Design the threaded seat for a screw-down foot that steadies a robot cart. The foot's M12 stud passes through a 13.5 mm hole in the web of a stainless channel rail, which is 3 mm thick, open downward, 72 mm wide inside and 39 mm deep under the web. The seat sits under the web, centred on the hole, and must never turn or drop out when the foot is wound up or down by hand. It carries up to 1 kN along the stud. The floor is sometimes wet-cleaned, and 300 seats are needed a year.

The rail's 3 mm web holds fewer than two turns of M12, so the thread needs a block of its own. I saw it from stainless 304 flat bar, which welds to the rail without a change of metal and needs no coating after wet cleaning.

The block is 40 x 40 x 12 mm. Twelve millimetres is one thread diameter and gives almost seven turns at 1.75 mm pitch, ample for 1 kN. A 40 mm square leaves 16 mm to each rail leg, too narrow for a welding torch between block and a leg 39 mm deep. So the block is welded along the two edges that run across the rail, where the torch can lean along the open channel, and these two 40 mm welds stop it turning.

The M12 thread runs right through, so the stud can be wound up and down through it. There are no other features: saw, drill, tap and tumble the edges.

The part in CadQuery (millimetres):

```python
"""Outrigger nut."""

import cadquery as cq

OUTRIGGER_NUT = (40, 40, 12)
OUTRIGGER_NUT_THREAD = 12  # M12, through

result = (
    cq.Workplane("XY")
    .box(*OUTRIGGER_NUT, centered=(True, True, False))
    .faces(">Z")
    .workplane()
    .hole(OUTRIGGER_NUT_THREAD)
)
```
